A square aluminium tube, 22.225 mm wide with a 1.6 mm wall, lies in an open saddle on a measuring strut. Design the piece that presses it down.

The saddle is 41.2 wide, and its two side walls are 9.5 thick each. The tube stands 0.04 proud of them. Measured from the saddle's open end, M3 threads 9 deep lie at 6 and 30, 16 either side of the centre line. The tube has an oil hole on top whose near edge is at 37.5; an oiler must reach it with the tube clamped.

The joint resists 26 N of drag along the tube and 0.46 N m of twist. It must not crush the tube, however hard the fitter tightens. Three are needed.

The saddle already limits the squeeze to 0.04 mm, so all this part has to do is stay flat and land on both side walls. A plain milled plate of 6061-T6 does it.

It is 41.2 mm wide, flush with the saddle, and 36 long. That leaves 1.5 mm before the oil hole. The four 3.4 mm holes lie on 24 x 32 mm, centred, so the plate fits either way round.

The thickness is 4.8 mm. An M3 x 12 screw then has 7.2 mm of thread in the saddle, more than twice its diameter, and does not reach the bottom. The flat tube and the four screws prevent twisting, so the plate needs no rib or lip.

The part in CadQuery (millimetres):

```python
"""Clamp cap. x runs along the tube from the plate's middle, which lies 18 from the saddle's open end; z = 0 is the underside."""

import cadquery as cq

CLEARANCE = {3: 3.4, 4: 4.5, 5: 5.5, 6: 6.6, 8: 9.0}


def corners(x, y, x0=0):
    return [(x0 + i * x, j * y) for i in (-1, 1) for j in (-1, 1)]


POST_W = 41.2
CAP_L, CAP_T, CAP_SCREWS = 36, 4.8, (12, 16)


def make_clamp_cap():
    return (
        cq.Workplane("XY")
        .box(CAP_L, POST_W, CAP_T, centered=(True, True, False))
        .faces(">Z")
        .workplane(origin=(0, 0, CAP_T))
        .pushPoints(corners(*CAP_SCREWS))
        .hole(CLEARANCE[3])
    )


result = make_clamp_cap()
```
